Design the shortest beam of a children's building system. In our toy car one of them joins the two halves of the bonnet, and two more cap a bearing block in the drive line.

For the bonnet, put the datum at the beam's middle. The halves' flat faces stand 8.2 mm apart, one on each side. Pins of 4.85 mm cross the beam from half to half, 8 mm to each side of the datum. Their friction ribs measure about 5.0 mm and have to hold in the beam without a snap. These pins, like the others of the system, have a 5.8 mm collar that reaches 0.85 mm to each side of the plane midway between two neighbouring parts, here the beam and one half; collars must fit from either face. Other models use a hole in the middle too.

Beams lie next to each other at 8 mm pitch, so leave a gap. The car weighs up to 320 g and may be lifted by its bonnet. 150,000 a year, for dry indoor play.

A 3 N lift hardly loads a beam this short, so even walls and true holes matter more than strength. ABS moulds accurately and is cheap enough for 150,000 a year.

The beam is 7.8 mm thick and 7.4 wide, to clear its neighbours at 8 mm pitch, and 23.4 long. Its three holes are 4.95 mm in a 2 mm land at mid-thickness and open slightly toward both faces, so the pin's ribs press there and the cores still draw. Recesses of 6.1 x 0.8 mm take the collars, and because both faces are alike, a child can't fit the beam the wrong way round.

Solid plastic between the holes would sink. I core it 2.8 mm deep from each face, which leaves a 2.2 mm web, side walls of 1.2 mm and about the same round each hole below its recess. The two tool halves meet at mid-thickness, with a degree of draft each way.

The part in CadQuery (millimetres):

```python
"""Beam 3."""

import math
import cadquery as cq

PITCH = 8
BEAM_T = 7.8  # along the holes
BEAM_W = 7.4
HOLE_D = 4.95
RECESS_D = 6.1
RECESS_DEPTH = 0.8
SEAT = BEAM_T / 2 - RECESS_DEPTH  # floor of a recess, from the beam's middle
RING_R = 3.65  # wall round a hole
POCKET_W = 5
POCKET_DEPTH = 2.8
DRAFT = 1
HOLE_DRAFT = 1.2
RECESS_DRAFT = 5
HOLE_LAND = 1


def lean(height, draft=DRAFT):
    return height * math.tan(math.radians(draft))


RECESS = [(RECESS_D / 2 - lean(RECESS_DEPTH, RECESS_DRAFT), SEAT), (RECESS_D / 2, PITCH / 2), (0, PITCH / 2)]


def pin_hole():
    half = [(HOLE_D / 2, HOLE_LAND), (HOLE_D / 2 + lean(SEAT, HOLE_DRAFT), SEAT), *RECESS]
    points = [*[(r, -z) for r, z in reversed(half)], *half]
    return cq.Workplane("XZ").polyline(points).close().revolve(360, (0, 0), (0, 1))


def pocket_outline(plane, inset=0):
    """The outline of a pocket midway between two holes, between the walls round them."""
    y, r = POCKET_W / 2 - inset, RING_R + inset
    waist = PITCH / 2 - r
    corner = PITCH / 2 - math.sqrt(r**2 - y**2)
    return (
        plane.moveTo(-corner, -y)
        .lineTo(corner, -y)
        .threePointArc((waist, 0), (corner, y))
        .lineTo(-corner, y)
        .threePointArc((-waist, 0), (-corner, -y))
        .close()
    )


def pocket():
    """A pocket in the upper face, narrower toward its floor."""
    mouth = pocket_outline(cq.Workplane("XY", origin=(0, 0, BEAM_T / 2)))
    floor = mouth.workplane(offset=-POCKET_DEPTH, origin=(0, 0, BEAM_T / 2))
    return pocket_outline(floor, lean(POCKET_DEPTH)).loft()


def beam(count):
    """A beam through a straight row of holes, cored between them from both faces."""
    length = (count - 1) * PITCH
    part = cq.Workplane("XY").slot2D(length + BEAM_W, BEAM_W).extrude(BEAM_T / 2, both=True, taper=DRAFT)
    upper = pocket()
    lower = upper.mirror("XY")
    for k in range(count - 1):
        middle = ((k + 0.5) * PITCH - length / 2, 0, 0)
        part = part.cut(upper.translate(middle)).cut(lower.translate(middle))
    hole = pin_hole()
    for k in range(count):
        part = part.cut(hole.translate((k * PITCH - length / 2, 0, 0)))
    return part


holes = 3

result = beam(holes)
```
